Two horizontal plates of a drone's body, 1.9 mm thick below and 1.52 mm above, must stay 44 mm apart between the arm clamps. Eight of these parts do it, each held by one M3 × 8 screw through a 3.4 mm hole in either plate. At full thrust the load slung under the body pulls with about 420 N, so each carries at most 53 N along its axis if they take all of it. The space around is damp and sees spray mist. We need 2,400 a year.

With only 53 N to carry, the screw thread sets the size. I turn the post from 6.35 mm round 6061-T6 bar, which leaves 1.7 mm of metal round an M3 thread. The stress there is 53 N / 24.6 mm² = 2 MPa.

Each end is tapped 9 mm deep, with the drill running 2 mm further. The screws reach in 6.1 mm below and 6.5 mm above, so neither can bottom before its head clamps the plate. Blind holes leave a solid middle.

The length of 44 mm is the one size that matters, because it sets the gap between the plates. Both ends are faced square on the lathe. Black anodising protects the post from the mist.

CAD program (CadQuery, mm):

```python
"""Post."""

import cadquery as cq

PLATE_GAP = 44
POST_D, POST_THREAD = 6.35, 9


def tapped(d, thread, drilled):
    """A blind tapped hole: the thread at its major diameter, then the tap drill's run and its point."""
    core = d - {2.5: 0.45, 3: 0.5, 4: 0.7, 5: 0.8}[d]
    return (
        cq.Workplane("XZ")
        .polyline(
            [
                (0, 0),
                (d / 2, 0),
                (d / 2, thread),
                (core / 2, thread),
                (core / 2, drilled),
                (0, drilled + 0.3 * core),
            ]
        )
        .close()
        .revolve(360, (0, 0, 0), (0, 1, 0))
    )


hole = tapped(3, POST_THREAD, POST_THREAD + 2)

result = (
    cq.Workplane("XY")
    .circle(POST_D / 2)
    .extrude(PLATE_GAP)
    .cut(hole)
    .cut(hole.mirror("XY", (0, 0, PLATE_GAP / 2)))
)
```
